- Closes the gear room of a micro servo, guides its output shaft and fastens the servo to the airplane.
- Datum: mounting face, z = 0, centred on the case; shafts at x = 0.
- Airframe: two 1.6 mm screws at y = ±9.7, from an opening 16.5 × 8.3.
- Case below: 8.0 × 16.2, with a locating lip 7.06 × 15.26, 0.5 high, open at the two screw corners.
- Acetal output shaft: 3.9 mm at y = 4.1, about 7 N sideways. Its shoulder ends at z = 6.01, its wheel (radius 3.35) at 5.51.
- A 30° lug on that shoulder, radius 3.25, points to +y at centre. It must stop after 90° each way, against 28 N·mm.
- Gear pin: 0.8 mm at y = -0.1, ends at z = 6.4, needs side support. The gear on it ends at 5.56; its wheel, radius 3.42, at 2.86.
- Another wheel, radius 3.45, turns at y = 4.1 from z = 0.92 to 1.52.
- Two 1 mm tapping screws arrive from below at (3.12, 7.22) and (-3.12, -7.22), reaching z = 2.0.
- 200,000 yearly.

The wheels nearly fill the width, so the walls can only be 0.45 mm. I mould the cover in PA6, which fills them, with the ears in the same piece: 0.6 mm thick, with 1.8 mm holes.

The roof stays at 4.1 mm and rises to 6.5 mm only in two bosses, over the output wheel and over the pin. Toward the other end it slopes down, since no tall gear stands there.

The shaft runs in a 3.94 mm bore. A 0.4 mm collar lengthens it to 0.85 mm, and 7 N then presses with about 2.3 MPa. The pin's socket reaches 6.52 mm, above the boss, so a 0.75 mm pad closes it; the pad also takes the gate.

Two blocks hang from the ceiling with 210° between their faces, which gives the 30° lug its 180°. Bearing, socket and screw pilots all stand on the mould's core, so their positions agree. The pilots are 0.8 mm wide, and the one under the slope is shorter, 2.5 against 3.6 mm.

The part in build123d (millimetres):

```python
"""Gear cover."""

from math import cos, radians, sin, tan
from build123d import *

DRAFT = 0.5
LEAN = tan(radians(DRAFT))
CASE_W, CASE_L, CORNER_R = 8.0, 16.2, 0.7  # at the mounting face; the airframe's opening is 16.5 x 8.3
FIT, SLIP = 0.03, 0.06  # margins of the coves; half the room over the pin's end
GUIDE_PLAY = 0.02  # across the bores that place an axle, and a side at the lip that places the cover
LEAD_IN, INSIDE_R = 0.08, 0.2  # chamfers and inside corners
PIN_SPACING = 4.2
OUTPUT_Y = (CASE_L - CASE_W) / 2
PIN_Y = OUTPUT_Y - PIN_SPACING
END_PLAY = 0.04
GEAR1_FACE = 0.6
GEAR2_FACE = 0.6
GEAR1_Z = 0.12
WHEEL_GAP = 0.2
GEAR2_Z = GEAR1_Z + GEAR1_FACE + WHEEL_GAP
GEAR3_Z = GEAR2_Z + GEAR2_FACE + WHEEL_GAP + END_PLAY
COVER_WALL, ROOF_T = 0.45, 0.55
ROOF_Z, KNEE_Y, SLOPE, KNEE_R, EDGE_R, COVE_R = 4.1, -3.8, 18, 2.0, 0.45, 0.2
BOSS_Z, BOSS_D, SMALL_BOSS_D = 6.5, 7.95, 4.5
COLLAR_D, COLLAR_H, COLLAR_R = 5.8, 0.4, 0.2
PAD_L, PAD_W, PAD_H, PAD_Y, PAD_R, PAD_DRAFT = 2.7, 1.8, 0.75, -0.45, 0.35, 5
GATE_Y, GATE_D, GATE_RING_D, GATE_DEPTH = -0.9, 0.5, 1.0, 0.12
OVER_EARS, EAR_W, EAR_SIDE_Y, EAR_T, EAR_EDGE_R = 22.6, 7.9, 9.6, 0.6, 0.1
EAR_HOLE_D, EAR_PITCH = 1.8, 19.4  # for the airframe's two 1.6 mm screws
CEILING_Z = BOSS_Z - COVER_WALL
BOSS_ROOM_D, SMALL_ROOM_D, WHEEL_ROOM_D = 7.0, 3.5, 7.12
SOCKET_Z, SOCKET_D = 5.6, 1.6  # boss round the pin's upper end
SHAFT_D = 3.9
JOURNAL_PLAY = 0.04
SHOULDER_D = 4.5
LUG_HALF = 15
TRAVEL, STOP_SPAN, STOP_GAP = 90, 25, 0.1  # degrees each way, degrees, mm
INNER_R = 0.3
SCREW_INSET = 0.88
SCREWS = [(end * (CASE_W / 2 - SCREW_INSET), end * (CASE_L / 2 - SCREW_INSET)) for end in (1, -1)]
SCREW_PILOT_D = 0.8
SCREW_PILOT_DEPTHS = (3.6, 2.5)
POST_R = 0.9
PIN_D, PIN_L, PIN_Z = 0.8, 8.0, -1.6
UP = (Align.CENTER, Align.CENTER, Align.MIN)


def level(z):
    return Plane.XY.offset(z)


def polar(r, angle):
    return r * cos(radians(angle)), r * sin(radians(angle))


def case_outline(inset=0.0):
    with BuildSketch() as outline:
        RectangleRounded(CASE_W - 2 * inset, CASE_L - 2 * inset, max(CORNER_R - inset, INNER_R))
    return outline.sketch


def screw_corners(r):
    """The two screw corners, each rounded about its screw."""
    with BuildSketch() as corners:
        with Locations(*[(x + r * x / abs(x), y + r * y / abs(y)) for x, y in SCREWS]):
            RectangleRounded(4 * r, 4 * r, r)
    return corners.sketch


def drafted(outline, root, end, angle=DRAFT):
    """An outline extruded from one height to another, narrowing toward its end."""
    way, prisms = Plane((0, 0, root), z_dir=(0, 0, end - root)), []
    for area in outline.faces():
        with BuildPart() as prism:
            with BuildSketch(level(root)):
                add(area)
            extrude(amount=end - root)
            draft(prism.faces().filter_by(lambda face: abs(face.normal_at().Z) < 0.5), way, angle)
        prisms.append(prism.solid())
    return Part(prisms)


def sector(r0, r1, start, end):
    with BuildSketch() as area:
        with BuildLine():
            CenterArc((0, 0), r0, start, end - start)
            CenterArc((0, 0), r1, start, end - start)
            for angle in (start, end):
                Line(polar(r0, angle), polar(r1, angle))
        make_face()
    return area.sketch


def core_pin(d, depth, lean=LEAN):
    """A moulded hole along +z: d at its middle, drafted, with a lead-in at its mouth."""
    r, slim = d / 2, depth * lean / 2
    with BuildPart() as pin:
        with BuildSketch(Plane.XZ):
            Polygon((0, 0), (r + slim + LEAD_IN, 0), (r + slim, LEAD_IN), (r - slim, depth), (0, depth), align=None)
        revolve(axis=Axis.Z)
    return pin.part


def slope_plane(drop=0.0):
    return Plane((0, KNEE_Y, ROOF_Z), x_dir=(1, 0, 0), z_dir=(0, -sin(radians(SLOPE)), cos(radians(SLOPE)))).offset(-drop)


def coved_foot(outline, z):
    """A plate up to z, blended into the outline that stands on it; the blend runs out just inside the wall."""
    with BuildPart() as foot:
        with BuildSketch(level(z)):
            add(outline)
            offset(amount=2 * COVE_R)
        extrude(amount=-COVE_R)
        with BuildSketch(level(z)):
            add(outline)
            offset(amount=-FIT / 2)
        extrude(amount=2 * COVE_R)
        fillet(foot.faces().filter_by(Plane.XY).sort_by(Axis.Z)[1].inner_wires()[0].edges(), COVE_R)
    return foot.part


def sloped_block(inset, drop, edge_r):
    """The cover's box with its falling roof, so much smaller at the sides and at the top."""
    with BuildPart() as block:
        add(drafted(case_outline(inset), 0, ROOF_Z - drop))
        split(bisect_by=slope_plane(drop), keep=Keep.BOTTOM)
        fillet(block.edges().filter_by(Axis.X).group_by(Axis.Z)[-1].sort_by(Axis.Y)[0], KNEE_R - drop)
        roof = block.faces().filter_by(lambda face: face.normal_at().Z > 0.5)
        fillet([edge for edge in block.edges() if sum(edge in face.edges() for face in roof) == 1], edge_r)
    return block.part


def cover_ears():
    with BuildSketch() as outline:
        with BuildLine():
            for end in (1, -1):
                ThreePointArc((EAR_W / 2, end * EAR_SIDE_Y), (0, end * OVER_EARS / 2), (-EAR_W / 2, end * EAR_SIDE_Y))
                Line((end * EAR_W / 2, -EAR_SIDE_Y), (end * EAR_W / 2, EAR_SIDE_Y))
        make_face()
    with BuildPart() as ears:
        add(drafted(outline.sketch, 0, EAR_T))
        fillet(ears.edges().group_by(Axis.Z)[-1].filter_by(GeomType.CIRCLE), EAR_EDGE_R)
        add(coved_foot(case_outline(), EAR_T))
        add(drafted(outline.sketch, 0, ROOF_Z), mode=Mode.INTERSECT)
        with GridLocations(0, EAR_PITCH, 1, 2):
            Cylinder(EAR_HOLE_D / 2, EAR_T, align=UP, mode=Mode.SUBTRACT)
    return ears.part


def cover_skin():
    with BuildPart() as skin:
        add(sloped_block(0, 0, EDGE_R))
        # the two bosses, coved into the flat of the roof
        with Locations((0, OUTPUT_Y)):
            Cone(BOSS_D / 2, BOSS_D / 2 - BOSS_Z * LEAN, BOSS_Z, align=UP)
        with Locations((0, PIN_Y, ROOF_Z)):
            Cone(SMALL_BOSS_D / 2, SMALL_BOSS_D / 2 - (BOSS_Z - ROOF_Z) * LEAN, BOSS_Z - ROOF_Z, align=UP)
        fillet(skin.edges().group_by(Axis.Z)[-1], EDGE_R)
        flat = drafted(case_outline(EDGE_R + 2 * FIT), 0, BOSS_Z)
        for y, r in ((OUTPUT_Y, BOSS_D / 2 - ROOF_Z * LEAN), (PIN_Y, SMALL_BOSS_D / 2)):
            with BuildSketch(mode=Mode.PRIVATE) as boss:
                with Locations((0, y)):
                    Circle(r)
            add(coved_foot(boss.sketch, ROOF_Z) & flat)
        # collar round the shaft
        with Locations((0, OUTPUT_Y, BOSS_Z)):
            Cylinder(COLLAR_D / 2, COLLAR_H, align=UP)
        fillet(skin.edges().group_by(Axis.Z)[-1], COLLAR_R)
        # pad over the gear pin, with the ring round the gate
        with BuildSketch(mode=Mode.PRIVATE) as pad:
            with Locations((0, PAD_Y)):
                SlotOverall(PAD_L, PAD_W, rotation=90)
        with BuildPart():
            add(drafted(pad.sketch, BOSS_Z, BOSS_Z + PAD_H, PAD_DRAFT))
            fillet(edges().group_by(Axis.Z)[-1], PAD_R)
        with BuildSketch(level(BOSS_Z + PAD_H)):
            with Locations((0, GATE_Y)):
                Circle(GATE_RING_D / 2)
                Circle(GATE_D / 2, mode=Mode.SUBTRACT)
        extrude(amount=-GATE_DEPTH, mode=Mode.SUBTRACT)
        add(cover_ears())
    return skin.part


def cover_room():
    """The gear room"""
    with BuildPart() as room:
        add(sloped_block(COVER_WALL, ROOF_T, INSIDE_R))
        add(drafted(screw_corners(POST_R), ROOF_Z - ROOF_T, 0), mode=Mode.SUBTRACT)
        for y, d in ((OUTPUT_Y, BOSS_ROOM_D), (PIN_Y, SMALL_ROOM_D)):
            with Locations((0, y)):
                Cone(d / 2, d / 2 - CEILING_Z * LEAN, CEILING_Z, align=UP)
        fillet(room.edges().group_by(Axis.Z)[-1], INSIDE_R)
        # walls and screw post give way to gear 2, the largest wheel
        with Locations((0, OUTPUT_Y)):
            Cone(WHEEL_ROOM_D / 2, WHEEL_ROOM_D / 2 - GEAR3_Z * LEAN, GEAR3_Z, align=UP)
        # socket of the gear pin and the two travel stops hang from the ceiling
        with BuildSketch(level(SOCKET_Z)):
            with Locations((0, PIN_Y)):
                Circle(SOCKET_D / 2)
            first = 90 + TRAVEL + LUG_HALF
            with Locations((0, OUTPUT_Y)):
                for start in (first, 180 - first - STOP_SPAN):
                    add(sector(SHOULDER_D / 2 + STOP_GAP, BOSS_ROOM_D / 2, start, start + STOP_SPAN))
        extrude(amount=CEILING_Z - SOCKET_Z, mode=Mode.SUBTRACT)
        with Locations((0, PIN_Y, SOCKET_Z)):
            add(core_pin(PIN_D + GUIDE_PLAY, PIN_Z + PIN_L + 2 * SLIP - SOCKET_Z))
        for place, depth in zip(SCREWS, SCREW_PILOT_DEPTHS):
            with Locations(place):
                add(core_pin(SCREW_PILOT_D, depth))
        # plain bearing of the output shaft, greased
        with Locations((0, OUTPUT_Y, CEILING_Z)):
            add(core_pin(SHAFT_D + JOURNAL_PLAY, COVER_WALL + COLLAR_H))
    return room.part


with BuildPart() as cover:
    add(cover_skin())
    add(cover_room(), mode=Mode.SUBTRACT)

result = cover.part
```
